All the electrical devices of a solar combiner box are wired on one carrier at the bench, then lowered into the box. Design that carrier, for 3,000 boxes a year.

Datum: its centre, on the underside.

- Sits on spacers over four M6 studs at x ±105, y ±106.
- Goes in through an opening 244 × 304 mm; it may be shifted sideways on the way.
- Eight M5 press-in nuts, hole 6.4: (±87.5, −22) for a rail, (±7, 80) and (±111, 80) for busbars, (4, −106) and (58, −106) for an earth bar.
- Carries up to 1.5 kg.
- A loom 12.4 mm thick runs round the left, 20 mm up and 128 mm out from the centre. It is tied at x −56 on the upper and lower edges, and at y −75, 0 and 75 on the left.
- Edges that touch the loom get rubber caps made for strip 14 × 1.5 mm.

The caps fit 1.5 mm strip, and the loom needs holding at five places outside the devices' area. So the plate is 1.5 mm DC01, laser cut, with five tabs folded up from its edges, then powder coated. The tabs need no separate brackets or screws.

The face is 236 mm square. With the left tabs and their caps it measures 241 mm across, so it passes the 244 mm opening when shifted a little to the right. The stud holes are 7 mm for M6.

Each tab is 14 mm wide and 26.2 mm high, level with the top of the loom. A slot 7 × 2.5 mm lies just below the loom. The tie passes through it, round the wires and over the tab's end, and so also holds the cap on. The tabs' upper corners are rounded to 3 mm.

CAD program (FreeCAD, mm):

```python
"""Mounting plate."""

import FreeCAD as App
import Part
from FreeCAD import Vector

SHEET, THICK_SHEET, THICK_BEND_R = 1, 1.5, 1.5
STRINGS, PORT_PITCH, FIRST_PORT_X = 6, 28, -98
INPUT_X = [FIRST_PORT_X + k * PORT_PITCH for k in range(STRINGS)]
M6_HOLE = 7
PLATE_W, STUD_PITCH = 236, (210, 212)
SPACER = (8.4, 13, 10)  # its bore clears the stud's flange
PLATE_Z = SHEET + SPACER[2]
PLATE_TOP = PLATE_Z + THICK_SHEET
CLINCH_HOLE = 6.4
RAIL_Y = -22
RAIL_SCREW_X = 87.5
WAY_Z = 5.5
EARTH_FIX = 54
SUPPORT_H = 14
SUPPORT_FIX = 104
BAR_SEAT = 1
BARS_AT, EARTH_BAR_AT = [(-59, 80), (59, 80)], (31, -106)  # the output cables pass to the right of the earth bar
RAIL_SCREWS = [(s * RAIL_SCREW_X, RAIL_Y) for s in (-1, 1)]
SUPPORT_SCREWS = [(x + s * SUPPORT_FIX / 2, y) for x, y in BARS_AT for s in (-1, 1)]
EARTH_SCREWS = [(EARTH_BAR_AT[0] + s * EARTH_FIX / 2, EARTH_BAR_AT[1]) for s in (-1, 1)]
COVER_Z = PLATE_TOP + SUPPORT_H
BAR_Z = COVER_Z - BAR_SEAT
LOOM_D = 12.4
LOOM_Z = BAR_Z + WAY_Z
TIE_TAB_W, TIE_TAB_R, TIE_PITCH, TIE_SLOT = 14, 3, 75, (7, 2.5)
TIE_TAB_OUT, TIE_TAB_H = PLATE_W / 2 + THICK_BEND_R + THICK_SHEET, LOOM_Z + LOOM_D / 2 - PLATE_Z
END_TAB_X = INPUT_X[1] + PORT_PITCH / 2  # between two ports, so that their contacts can be pushed in
TIE_TABS = [(180, -END_TAB_X), (90, -TIE_PITCH), (90, 0), (90, TIE_PITCH), (0, END_TAB_X)]  # they carry the loom: the edge, as a turn from the top one, and the place along it


def folded(points, thickness, radius):
    """The section of a bent sheet, from the corners of its middle line."""
    start, corner, end = points  # one square bend
    a = (start - corner).normalize()
    b = (end - corner).normalize()
    diagonal = (a + b).normalize()
    centre = corner + (a + b) * (radius + thickness / 2)
    half, outer = thickness / 2, radius + thickness
    section = [
        Part.LineSegment(start - b * half, centre - b * outer),
        Part.Arc(centre - b * outer, centre - diagonal * outer, centre - a * outer),
        Part.LineSegment(centre - a * outer, end - a * half),
        Part.LineSegment(end - a * half, end + a * half),
        Part.LineSegment(end + a * half, centre - a * radius),
        Part.Arc(centre - a * radius, centre - diagonal * radius, centre - b * radius),
        Part.LineSegment(centre - b * radius, start + b * half),
        Part.LineSegment(start + b * half, start - b * half),
    ]
    return Part.Face(Part.Wire([g.toShape() for g in section]))


def tie_tab(length):
    """The tie goes through the slot, round the loom and over the tab's end."""
    tab = Part.makeBox(TIE_TAB_W, PLATE_W, length, Vector(-TIE_TAB_W / 2, 0, 0))
    corners = [e for e in tab.Edges
               if e.CenterOfMass.z > length - 0.01 and abs(e.CenterOfMass.x) > TIE_TAB_W / 2 - 0.01]
    tab = tab.makeFillet(TIE_TAB_R, corners)
    r = TIE_SLOT[1] / 2
    x, z = TIE_SLOT[0] / 2 - r, length - LOOM_D - r
    slot = [
        Part.LineSegment(Vector(-x, 0, z - r), Vector(x, 0, z - r)),
        Part.Arc(Vector(x, 0, z - r), Vector(x + r, 0, z), Vector(x, 0, z + r)),
        Part.LineSegment(Vector(x, 0, z + r), Vector(-x, 0, z + r)),
        Part.Arc(Vector(-x, 0, z + r), Vector(-x - r, 0, z), Vector(-x, 0, z - r)),
    ]
    slot = Part.Face(Part.Wire([g.toShape() for g in slot]))
    return tab.cut(slot.extrude(Vector(0, PLATE_W, 0)))


mid = THICK_SHEET / 2
section = folded([Vector(-TIE_TAB_W, PLATE_W / 2 - 1, mid),
                  Vector(-TIE_TAB_W, TIE_TAB_OUT - mid, mid),
                  Vector(-TIE_TAB_W, TIE_TAB_OUT - mid, TIE_TAB_H)], THICK_SHEET, THICK_BEND_R)
tab = section.extrude(Vector(2 * TIE_TAB_W, 0, 0)).common(tie_tab(TIE_TAB_H))

plate = Part.makeBox(PLATE_W, PLATE_W, THICK_SHEET, Vector(-PLATE_W / 2, -PLATE_W / 2, 0))
plate = plate.makeFillet(5, [e for e in plate.Edges if e.BoundBox.ZLength > THICK_SHEET / 2])
studs = [(sx * STUD_PITCH[0] / 2, sy * STUD_PITCH[1] / 2) for sx in (-1, 1) for sy in (-1, 1)]
holes = [Part.makeCylinder(M6_HOLE / 2, THICK_SHEET + 2, Vector(x, y, -1)) for x, y in studs]
holes += [Part.makeCylinder(CLINCH_HOLE / 2, THICK_SHEET + 2, Vector(x, y, -1))
          for x, y in RAIL_SCREWS + SUPPORT_SCREWS + EARTH_SCREWS]
plate = plate.cut(holes)
tabs = [tab.translated(Vector(along, 0, 0)).rotated(Vector(0, 0, 0), Vector(0, 0, 1), edge)
        for edge, along in TIE_TABS]
plate = plate.multiFuse(tabs).removeSplitter()

result = plate
Part.show(result)
```
